An infrared lamp in the crest of a toy robot's helmet is its gun, and shots should go roughly where the face points, so a part has to hold the lamp and narrow its beam. The helmet offers a 7.6 mm hole whose front face, the datum, has a clear round of 9.9 mm about it. The lamp is a standard 5 mm type, 8.6 mm long in all with a 1 mm flange of 5.8 mm diameter, and goes in from behind with the foot of its flange 13 mm behind the datum; it gives off only 0.07 W, and the part bears no load beyond a child's fingertip.

A plain sleeve with a collar answers this. The collar, 9.6 mm across and 1.1 mm thick, lies on the helmet's face, so a fingertip cannot push the sleeve in. Behind it the body is 7.5 mm across for the 7.6 mm hole and tapers slightly toward the rear, which eases both fitting and moulding.

The bore is 5.1 mm at the back, where the lamp's flange stops against the sleeve's end 12 mm behind the datum. The lamp's tip then lies 4.4 mm behind the datum, and 5.5 mm of tube stands ahead of it. A ray from the middle of the tip can leave only within atan(2.7/5.5) = 26° of the axis.

The walls are 1 to 1.2 mm. Dark ABS, injection moulded, is enough at 0.07 W, and it can be cemented to both helmet and lamp.

The part in CadQuery (millimetres):

```python
"""Emitter tube. It narrows the infrared beam."""

import cadquery as cq

EMITTER_HOLE = 7.6

# A section of radii and heights, revolved about the tube's axis.
tube = (
    cq.Workplane("XZ")
    .polyline([
        (2.55, -12),
        (EMITTER_HOLE / 2 - 0.18, -12),
        (EMITTER_HOLE / 2 - 0.05, -2.2),
        (EMITTER_HOLE / 2 - 0.05, 0),
        (4.8, 0),
        (4.6, 1.1),
        (2.7, 1.1),
        (2.55, -9),
    ])
    .close()
    .revolve(360, (0, 0, 0), (0, 1, 0))
)

result = tube
```
